Three paint valves ride on top of a robot's forearm, close to the gun. They need a common mount that can be taken off with the valves on it.

Positions in mm from the first pair of threads in the forearm, x forward, y across:
- forearm: M8 threads at x 0, 70, 140 and 210, y ±28, on two raised strips, each 18 wide and centred on its threads;
- flush valve, 240 g: two M4 screws at x 35, y 33 and −9;
- regulator, 170 g: at x 105, y 30 and −6;
- dump valve, 170 g: at x 175, y 6 and −30;
- the valves' feet are 4 thick, and their screws go in from above;
- an earth lead with an M6 ring terminal at (206, 0), on bare metal.

Paint and solvent drip on it daily. 300 are needed each year.

Solvent and the earth lead settle the material. Paint would be washed off in time, and it would have to be scraped away under the terminal. Bare 304 stainless needs no coating and conducts where the washer bites.

The valves weigh 0.58 kg together, so strength is no issue; the threads set the thickness. With the screws entering from above and no room for nuts below, the plate itself is tapped. At 5 mm it gives the M6 screw five turns. The M4 screws must be 8 mm long: past the 4 mm feet they have 4 mm in the plate, or nearly six turns. Three of them stand over the forearm's strips, where a 10 mm screw would come through and push the plate up.

The plate is a plain rectangle of 238 × 80 mm with 8 mm corners. It reaches 14 mm past the end holes and 12 mm past the side ones. Eight 9 mm holes fit the forearm's M8 threads. The outline and these holes are laser cut. The seven threads are drilled and tapped in a jig, and the plate is tumbled so that it doesn't cut tubes or gloves.

CAD program (CadQuery, mm):

```python
"""Valve rail. x runs forward from the elbow's axis: the forearm's first pair of threads lies at x 545. The underside is z = 0."""

import cadquery as cq


def grid_of(xs, ys):
    return [(x, y) for x in xs for y in ys]


CLEARANCE = {3: 3.4, 4: 4.5, 5: 5.5, 6: 6.6, 8: 9, 10: 11, 12: 13.5, 20: 22}

EARTH_SCREW = 6
PAD_FIRST = 545
PAD_PITCH = 70
PAD_ROWS = 28
PAD_HOLES = grid_of([PAD_FIRST + k * PAD_PITCH for k in range(4)], (-PAD_ROWS, PAD_ROWS))
RAIL = 5
VALVES = [(580, 12), (650, 12), (720, -12)]
VALVE_SPOTS, FLUSH_SPOTS, RAIL_BOND = grid_of([0], (-18, 18)), grid_of([0], (-21, 21)), (751, 0)
VALVE_SCREW_SPOTS = [(x + u, y + v) for (x, y), spots in zip(VALVES, (FLUSH_SPOTS, VALVE_SPOTS, VALVE_SPOTS)) for u, v in spots]

result = (
    cq.Workplane("XY")
    .center(PAD_FIRST + 1.5 * PAD_PITCH, 0)
    .rect(3 * PAD_PITCH + 2 * 14, 2 * (PAD_ROWS + 12))
    .extrude(RAIL)
    .edges("|Z")
    .fillet(8)
    .faces(">Z")
    .workplane(origin=(0, 0, RAIL))
    .pushPoints(PAD_HOLES)
    .hole(CLEARANCE[8])
    .faces(">Z")
    .workplane(origin=(0, 0, RAIL))
    .pushPoints(VALVE_SCREW_SPOTS)
    .hole(4)
    .faces(">Z")
    .workplane(origin=(0, 0, RAIL))
    .pushPoints([RAIL_BOND])
    .hole(EARTH_SCREW)
)
```
